A machine is built and moved on a four-legged steel trestle. Each leg is a 50 mm square tube with a 4 mm wall, open at the bottom, and it needs a foot for a bought castor.

The castor has a top plate 100 × 85 mm, 6 mm thick, with four 9 mm holes at 80 × 60 mm, centred under the leg. It comes with M8 × 16 screws, put in from below. As it swivels, its wheel trails 36 mm to any side of the leg's axis.

On an uneven floor two legs carry the whole 1,190 kg, about 6 kN each. The trestle is used indoors and has to survive being pushed about. Make 24 a year.

The wheel stands 36 mm off the leg, so the foot is bent as well as pressed: 6 kN × 36 mm = 216 N m. To be safe I let all of it act at the leg's face, where the plate is 85 mm wide. At 12 mm thickness that is 216,000 / (85 × 12² / 6) = 106 MPa. With 8 mm it would be 238 MPa, the yield of S235.

The same thickness holds the screws. They pass 6 mm of castor and go 10 mm into the plate, so four tapped M8 holes at 80 × 60 mm do without nuts beside the leg.

The plate is 104 × 85 mm, which covers the castor's top, with 5 mm corners.

It is cut from S235 plate and welded across the leg's open end, which it also closes. The holes are tapped after welding.

The model, in FreeCAD:

```python
"""Castor plate."""

import FreeCAD as App
import Part
from FreeCAD import Vector

SIDES = (-1, 1)


def grid(dx, dy, x=0, y=0):
    return [(x + i * dx / 2, y + j * dy / 2) for i in SIDES for j in SIDES]


PLATE_R = 5
TRESTLE_CAP = (104, 85, 12)
CASTOR_SCREWS = grid(80, 60)


def holes(piece, points, d):
    box = piece.BoundBox
    drills = [
        Part.makeCylinder(d / 2, box.ZLength + 2, Vector(x, y, box.ZMin - 1))
        for x, y in points
    ]
    return piece.cut(drills)


def slab(size, radius):
    length, width, height = size
    box = Part.makeBox(length, width, height, Vector(-length / 2, -width / 2, 0))
    corners = [e for e in box.Edges if e.BoundBox.ZLength > height / 2]
    return box.makeFillet(radius, corners)


def flat(size, *patterns):
    """A rectangular plate on z = 0; each pattern is (points, diameter)."""
    piece = slab(size, PLATE_R)
    for points, d in patterns:
        piece = holes(piece, points, d)
    return piece


result = flat(TRESTLE_CAP, (CASTOR_SCREWS, 8))
Part.show(result)
```
